Loose 3 mm balls run along both sides of a gripper finger's foot, and this part closes one end of both rows; we need 80,000 a year. Heights are from the underside of the guide channel in which the foot slides, and widths from the foot's centre plane. The foot's end is 9.98 mm wide and spans heights of 2.3 to 11 mm, with M2 threads at ±2 mm, 8.3 mm up. The balls are centred at ±4.8 mm, 4.7 mm up, partly in the foot and partly in raceways of the channel, whose roots are at ±6.45 mm. The channel's walls are at ±5.3 mm and its floor at 2 mm. Part and screw heads together may stand out no more than 0.85 mm, or they meet those of the facing finger. The balls only nudge it as they roll.

With so little load and only 0.85 mm of depth, a flat plate is enough. I stamp it from 0.6 mm strip of 304 stainless, which needs no coating.

The plate is 9.8 mm wide, so it stays inside the foot's sides and clears the channel walls by 0.4 mm. Its lower edge is 0.5 mm above the floor. At ball height an ear on each side, 1.7 mm high, reaches out to 6.1 mm. That puts it in front of the part of the ball that lies in the channel, and the ear's rounded end still runs clear of the raceway.

Two M2 screws pass through 2.2 mm holes, countersunk to 3 mm so that the heads stand only 0.1 mm proud. That makes 0.7 mm in all. Two screws also keep the plate from turning, which would drive an ear into the raceway. The plate is symmetrical from left to right, and one shape fits both ends of the foot.

CAD program (FreeCAD, mm):

```python
"""Stopper, laid flat on the face that meets the foot: x is the width from the foot's centre plane, y the height from the guide's underside."""

import FreeCAD as App
import Part
from FreeCAD import Vector

RACE_Z = 4.7
STOPPER_T, STOPPER_W, STOPPER_BOTTOM, STOPPER_TOP, STOPPER_R = 0.6, 9.8, 2.5, 10.4, 0.5
EAR_W, EAR_REACH, EAR_R, EAR_ROOT_R = 1.7, 6.1, 0.8, 0.3
STOPPER_SCREW_Y = 2
STOPPER_SCREW_Z = 8.3
STOPPER_HOLE_D = 2.2
SMALL_HEAD_D = 3


def round_corners(corners):
    """Closed wire through square corners, each rounded with its own radius."""
    points = [Vector(x, y, 0) for x, y, _ in corners]
    arcs = []
    for i, (_, _, radius) in enumerate(corners):
        corner = points[i]
        back = (points[i - 1] - corner).normalize() * radius
        ahead = (points[(i + 1) % len(points)] - corner).normalize() * radius
        centre = corner + back + ahead
        middle = centre + (corner - centre).normalize() * radius
        arcs.append((corner + back, middle, corner + ahead))
    edges = []
    for i, (start, middle, end) in enumerate(arcs):
        edges.append(Part.LineSegment(arcs[i - 1][2], start).toShape())
        edges.append(Part.Arc(start, middle, end).toShape())
    return Part.Wire(edges)


def stopper_corners():
    """Corners with their radii, across the foot's end; an ear reaches into each raceway of the guide."""
    side, low, high = STOPPER_W / 2, RACE_Z - EAR_W / 2, RACE_Z + EAR_W / 2
    right = [
        (side, STOPPER_BOTTOM, STOPPER_R), (side, low, EAR_ROOT_R), (EAR_REACH, low, EAR_R),
        (EAR_REACH, high, EAR_R), (side, high, EAR_ROOT_R), (side, STOPPER_TOP, STOPPER_R),
    ]
    return right + [(-x, y, radius) for x, y, radius in reversed(right)]


plate = Part.Face(round_corners(stopper_corners()))
stopper = plate.extrude(Vector(0, 0, STOPPER_T))

sink_depth = (SMALL_HEAD_D - STOPPER_HOLE_D) / 2  # 90 degree countersink
for x in (-STOPPER_SCREW_Y, STOPPER_SCREW_Y):
    hole = Part.makeCylinder(STOPPER_HOLE_D / 2, STOPPER_T, Vector(x, STOPPER_SCREW_Z, 0))
    sink = Part.makeCone(STOPPER_HOLE_D / 2, SMALL_HEAD_D / 2, sink_depth,
                         Vector(x, STOPPER_SCREW_Z, STOPPER_T - sink_depth))
    stopper = stopper.cut(hole).cut(sink)

result = stopper
Part.show(result)
```
